- Job: stops a robot joint when power fails, by rising into the path of a spinning steel star.
- Datum: floor of a round pocket in an aluminium housing; heights along its axis.
- Pocket: 8 mm across, open on the star's side up to 0.6 mm short of its axis. A plate shuts it at +5.5.
- Below the floor: a 4.1 mm bore, 17 deep. A coil spring, 3.6 across and 7 long when pressed down, stands at its bottom and pushes up with 0.5 to 0.9 N.
- Star: from +3.0 to +4.5, its tips reaching to 1.8 mm from the pocket's axis.
- A 2 mm plunger presses down from above to +2.5 and must then keep the star free.
- Load: a sideways blow of up to 0.9 kN from the star.
- Dry, inside a closed housing.
- 18,000 a year.

The blow decides the shape. A plain pin in the 4.1 mm bore would take it in bending, so I give the pin a head that bears in the pocket. The head is 7.95 mm across with 0.05 mm of play; the shank, at 3.95, has 0.15. The head therefore touches first and the shank only guides. On the 4.6 × 2.5 mm of wall behind it, 0.9 kN makes about 78 MPa, which cast aluminium bears.

The head is 2.5 mm high. Held down, it clears the star by 0.5 mm; raised 3 mm, it meets the plate and covers the star's full thickness. The 10 mm shank leaves 7 mm for the spring and keeps 7 mm in the bore when up.

A headed pin at 18,000 a year suits cold heading in 16MnCr5. Case-hardening gives a hard skin against the star over a tough core, and grinding brings shank and head to size.

CAD program (build123d, mm):

```python
"""Brake pin. The spring lifts its head into the path of the star, where the housing's pocket still backs it; the solenoid holds it down"""

from build123d import *

PIN_HEAD, PIN_HEAD_HEIGHT, PIN_SHANK, PIN_LENGTH = 7.95, 2.5, 3.95, 10  # brake pin


def half_section(points, rounds=()):
    """Half a section through the z axis, from (r, z) points; rounds: (index, radius) of the corners that are rounded."""
    with BuildSketch(Plane.XZ) as section:
        Polygon(*points, align=None)
        for index, radius in rounds:
            fillet(section.vertices().sort_by_distance((*points[index], 0))[0], radius)
    return section.sketch


def brake_pin_outline(stock=0):
    r, head, edge = PIN_SHANK / 2 + stock, PIN_HEAD / 2 + stock, 0.1 + stock
    return [(0, -PIN_LENGTH), (r - 0.3, -PIN_LENGTH), (r, 0.3 - PIN_LENGTH), (r, 0), (head, 0), (head, PIN_HEAD_HEIGHT - edge), (head - edge, PIN_HEAD_HEIGHT), (0, PIN_HEAD_HEIGHT)]


with BuildPart() as pin:
    revolve(half_section(brake_pin_outline()), Axis.Z)

result = pin.part
```
